A small motor needs a pinion for the first reduction in a micro servo. Heights are from the motor's mounting face.

The shaft is 1 mm across with a flat that leaves 0.8 mm. The flat starts at 0.9 and the shaft ends at 2.5. The motor's bush reaches 0.7. The wheel to be driven has 52 teeth, module 0.185, 20 degree pressure angle and a 9.7 mm tip diameter. Its axis is 5.6 mm away and its face runs from 1.15 to 1.95. It should turn at about 1/5.8 of the motor's speed. Another wheel's rim passes above at 3.5, overlapping the pinion.

The motor gives 1.4 mN m stalled and 26,000 rpm free. With the pinion fitted, it goes in through a hole 3.9 mm across flats. The train is greased. We need 1,000,000 a year, at the lowest piece cost.

52 / 5.8 gives nine teeth. So few would be undercut, so the profile is shifted outward by 0.65 module, with a 2.2 mm tip diameter. The roots are fully rounded and clear the wheel's tips by 0.06 mm.

The tooth load is under 2 N, but only 0.2 mm remains between the bore and the roots. I mould it in unfilled PA6, which fills that wall and stretches over the shaft. The D-shaped bore is 0.03 mm tight, and its flat carries the torque.

The pinion is a thimble 2.2 mm long. Its bore is 1.6 deep, so the closed end stops on the shaft and sets the height: the teeth run from 0.9 to 3.1, past both faces of the wheel and 0.4 below the one above. The closed end also gives the gate a place away from the teeth. A tapered mouth guides the shaft in, and the upper tooth ends are bevelled so that the wheel slides into mesh.

CAD program (build123d, mm):

```python
"""Motor pinion. Z = 0 is its open end, 0.9 above the motor's mounting face."""

from collections import namedtuple
from math import acos, cos, hypot, pi, radians, sin, sqrt, tan
from build123d import *

MOTOR_CENTRES = 5.6
LEAD_IN, FINE_LEAD_IN, TAPER = 0.2, 0.1, 0.05  # chamfers, and what short cones narrow by
Gear = namedtuple("Gear", "module teeth shift tip_r root_r")
PRESSURE_ANGLE, TIP_CLEARANCE = radians(20), 0.06
BACKLASH = 0.03  # with the gears centred; the play in their bores adds to it


def involute(angle):
    return tan(angle) - angle


def stage(module, teeth, tip_ds, pinion_shift, centres):
    """A pinion, shifted against undercut, and the wheel whose profile shift makes the pair run at these centres."""
    working_angle = acos(module * sum(teeth) / 2 * cos(PRESSURE_ANGLE) / centres)
    shifts = (involute(working_angle) - involute(PRESSURE_ANGLE)) * sum(teeth) / (2 * tan(PRESSURE_ANGLE))
    pinion_r, wheel_r = (d / 2 for d in tip_ds)
    return (Gear(module, teeth[0], pinion_shift, pinion_r, centres - wheel_r - TIP_CLEARANCE),
            Gear(module, teeth[1], shifts - pinion_shift, wheel_r, centres - pinion_r - TIP_CLEARANCE))


MOTOR_PINION, FIRST_WHEEL = stage(0.185, (9, 52), (2.2, 9.7), 0.65, MOTOR_CENTRES)
PINION_PRESS = 0.03
TOOTH_END_BEVEL = 0.15
PINION_H = 2.2
PINION_BORE_DEPTH = 1.6
SHAFT_D = 1
SHAFT_FLAT = 0.8
UP = (Align.CENTER, Align.CENTER, Align.MIN)


def polar(r, angle):
    return r * cos(angle), r * sin(angle)


def d_bore(d, over_flat, press):
    """The press fit for a shaft with a flat toward +X."""
    with BuildSketch() as sketch:
        Circle((d - press) / 2)
        split(bisect_by=Plane.YZ.offset(over_flat - (d + press) / 2), keep=Keep.BOTTOM)
    return sketch.sketch


def teeth(gear, first_tooth, z=0):
    """Involute teeth with fully rounded roots; the first points along first_tooth degrees."""
    m, count, shift, tip_r, root_r = gear
    base_r, step = m * count / 2 * cos(PRESSURE_ANGLE), 2 * pi / count
    thickness = m * (pi / 2 + 2 * shift * tan(PRESSURE_ANGLE)) - BACKLASH / 2

    def half_angle(r):
        return thickness / (m * count) + involute(PRESSURE_ANGLE) - involute(acos(min(base_r / r, 1)))

    # The root's round touches both flanks; they begin there, or at the base circle
    round_r = 0
    for _ in range(20):
        round_r = base_r * (step / 2 - half_angle(root_r + round_r))
    foot_r = hypot(base_r, max(sqrt(max((root_r + round_r) ** 2 - base_r ** 2, 0)) - round_r, 0))
    flank = [(r, half_angle(r)) for r in (foot_r, (foot_r + tip_r) / 2, tip_r)]
    edges = []
    for k in range(count):
        middle = radians(first_tooth) + k * step
        rising, falling = [polar(r, middle - half) for r, half in flank], [polar(r, middle + half) for r, half in reversed(flank)]
        land = [rising[-1], polar(tip_r, middle), falling[0]]
        root = [falling[-1], polar(root_r, middle + step / 2), polar(foot_r, middle + step - flank[0][1])]
        edges += [Edge.make_three_point_arc(*points) for points in (rising, land, falling, root)]
    return Pos(0, 0, z) * Face(Wire(edges))


def tooth_ends(gear, z):
    """What bevels a pinion's teeth at its end z, so that the wheel slides into mesh."""
    with BuildPart() as ring:
        with BuildSketch(Plane.XZ):
            Polygon((gear.root_r - TAPER, z), (gear.tip_r + TAPER, z - TOOTH_END_BEVEL), (gear.tip_r + TAPER, z), align=None)
        revolve(axis=Axis.Z)
    return ring.part


with BuildPart() as pinion:  # its closed end stops on the motor's shaft
    extrude(teeth(MOTOR_PINION, 180), PINION_H)
    add(tooth_ends(MOTOR_PINION, PINION_H), mode=Mode.SUBTRACT)
    extrude(d_bore(SHAFT_D, SHAFT_FLAT, PINION_PRESS), PINION_BORE_DEPTH, mode=Mode.SUBTRACT)
    Cone((SHAFT_D + FINE_LEAD_IN) / 2, SHAFT_FLAT - SHAFT_D / 2 - TAPER, 2 * LEAD_IN, align=UP, mode=Mode.SUBTRACT)

result = pinion.part
```
